A blimp measures its height with a range sensor under a flat plate. The sensor must look down but lean 20° outward, toward the plate's end, so that its view misses a moving camera. Design the seat between sensor and plate.

The sensor is a bare board, 13 mm along the plate and 18 mm across, 1.6 mm thick, with its parts on the face that looks out. Its middle belongs 9 mm in from the plate's end. The plate is 1.5 mm thick, and I don't want more holes in it. Nothing may stick out past its end. The whole sensor weighs 1 g, so there is no load to speak of. We need 25 a year.

With 1 g to carry and no holes allowed, the seat is bonded to both plate and sensor. What matters is the angle, so it is a solid wedge with 20° between its two faces.

The sensor's middle stands 4 mm below the plate. Measured square to the board, the wedge is then 7.1 mm thick at its inner end and 1.4 mm at the outer one. Much closer to the plate, the thin end would run out to nothing.

A rim 1 mm high and 1.2 mm thick surrounds the board, so it can't be glued in askew. The pocket is 13.4 × 18.4 mm, which leaves 0.2 mm each side. Half of that would be too tight: sintering can leave a pocket 0.3 mm under size, and one of 13.2 mm would then be 12.9 mm for a board of 13. One of 13.4 mm is still 13.1 mm. The board stands 0.6 mm proud of the rim, so nothing shades its view. The whole seat ends more than 1 mm inside the plate's end.

It is sintered in PA12 and used as it comes out. For 25 small wedges, machining or a mould would cost more than the piece is worth.

The part in CadQuery (millimetres):

```python
"""Sensor seat. A wedge under the plate, with a rim that holds the range sensor square.

It is drawn upside down: the origin is the middle of the board's back, Z points where the sensor looks, and X toward the thick inner end.
RANGER_X is measured from the plate's middle, which is 95 from its end; FRAME[2] is the level of the plate's underside.
"""

import cadquery as cq

WALL, PLAY = 1.2, 0.2  # of sintered pieces; the play is that of each side, as a pocket can come out 0.3 under size
FRAME = (126, 84, 78)
RANGER = (13, 18, 3)
RANGER_X = 86
RANGER_LEAN, RANGER_DROP = 20, 4  # it looks outward, and its cone of 27 degrees passes 16 clear of the camera's sweep
RANGER_PLACE = cq.Location((RANGER_X, 0, FRAME[2] - RANGER_DROP), (0, 1, 0), 180 - RANGER_LEAN)

# everything above the plate's underside, brought into the sensor's frame
above = (
    cq.Workplane("XY", origin=(RANGER_X, 0, FRAME[2]))
    .box(2 * RANGER[1], 2 * RANGER[1], 5 * RANGER_DROP, centered=(True, True, False))
    .val()
    .moved(RANGER_PLACE.inverse)
)

seat = (
    cq.Workplane("XY", origin=(0, 0, -2 * RANGER_DROP))
    .rect(RANGER[0] + 2 * (WALL + PLAY), RANGER[1] + 2 * (WALL + PLAY))
    .extrude(2 * RANGER_DROP + 1)
    .faces(">Z")
    .workplane()
    .rect(RANGER[0] + 2 * PLAY, RANGER[1] + 2 * PLAY)
    .cutBlind(-1)
    .cut(cq.Workplane(obj=above))
)

result = seat
```
